Part: the outer half of a sprocket that drives a plastic link track on a small robot. The robot has two such sprockets, so 2,000 a year.

The track has a pitch of 9.3 mm when taut. Its hinge knuckles are 3.6 mm in diameter, and the teeth enter windows 3.2 mm wide. Ribs on the outside of the links stand 2.7 mm beyond the pin line, and the teeth must not reach past them. One turn must move the track by 15 links.

Measured from the axis, three M3 spacer posts to the other half stand on a 13 mm radius, 120° apart. The hub has a 7.5 mm tenon with two flats 6 mm apart, 1.8 mm long, and an M4 screw with a 9 mm washer presses the part on.

The motor stalls at 0.6 N m. Dust and carpet fluff get into the track.

Fifteen links a turn at 9.3 mm put the pins on a radius of 9.3 / (2 sin 12°) = 22.4 mm. The plate is flat, so a laser cuts teeth, holes and windows in one go from 5052 sheet, and no gear cutting is needed.

At 2 mm the teeth have 0.6 mm on each side in the links' windows, and the plate stands higher than the 1.8 mm tenon, so the screw can clamp it.

The tooth seats have a radius of 2.1 mm, 0.3 more than the knuckles, which leaves room for dust. The tips reach 24.3 mm. They stand midway between two pins, where the pin line is 22.4 × cos 12° = 21.9 mm from the axis, so they pass it by 2.4 mm and end 0.3 mm short of the ribs.

At stall the track pulls 0.6 / 0.0224 = 27 N. If one tooth took it all, the pressure on the knuckle would be 27 / (3.6 × 2) = 3.7 MPa.

Three windows between the posts save weight and let fluff out. They leave a rim of 2.8 mm under the seats. The centre hole has 0.2 mm play on the tenon.

CAD program (build123d, mm):

```python
"""Outer sprocket."""

from math import cos, radians, sin
from build123d import *

FRAME_T = 2
M3_FREE = 3.4
TRACK_PITCH = 9.2
PIN_PLAY = 0.2
KNUCKLE_R = 1.8
TAUT_PITCH = TRACK_PITCH + PIN_PLAY / 2  # each pin is pulled against its eye
SPROCKET_TEETH, SPROCKET_TIP_R, SPROCKET_RING_R, SPROCKET_SPOKE = 15, 24.3, 17.5, 9.5
SPROCKET_R = TAUT_PITCH / 2 / sin(radians(180 / SPROCKET_TEETH))
POST_CIRCLE_R = 13
HUB_TENON_D = 7.5
HUB_TENON_FLATS = 6


def polar(r, angle, centre=(0, 0)):
    return centre[0] + r * cos(radians(angle)), centre[1] + r * sin(radians(angle))


CUT = dict(both=True, mode=Mode.SUBTRACT)


def sprocket_face():
    """A pin seat lies on +x."""
    step = 360 / SPROCKET_TEETH
    with BuildSketch() as face:
        flanks = ((SPROCKET_R - 0.5, -step / 2 + 5.2), (SPROCKET_TIP_R, -3), (SPROCKET_TIP_R, 3), (SPROCKET_R - 0.5, step / 2 - 5.2))
        Polygon(*[polar(r, (k + 0.5) * step + a) for k in range(SPROCKET_TEETH) for r, a in flanks], align=None)
        with PolarLocations(SPROCKET_R, SPROCKET_TEETH):
            Circle(KNUCKLE_R + 0.3, mode=Mode.SUBTRACT)
        with BuildSketch(mode=Mode.PRIVATE) as window:
            Circle(SPROCKET_RING_R)
            split(bisect_by=Plane.YZ.offset(-SPROCKET_SPOKE), keep=Keep.BOTTOM)
            fillet(window.vertices().filter_by(lambda v: abs(v.Y) > 1), 1.5)
        with PolarLocations(0, 3):
            add(window.sketch, mode=Mode.SUBTRACT)
        with PolarLocations(POST_CIRCLE_R, 3):
            Circle(M3_FREE / 2, mode=Mode.SUBTRACT)
    return face.sketch


def tenon(plane, play):
    with BuildSketch(plane) as section:
        Circle((HUB_TENON_D + play) / 2)
        Rectangle(2 * HUB_TENON_D, HUB_TENON_FLATS + play, mode=Mode.INTERSECT)
    return section.sketch


with BuildPart() as plate:
    extrude(sprocket_face(), FRAME_T)
    extrude(tenon(Plane.XY, 0.2), FRAME_T, **CUT)

result = plate.part
```
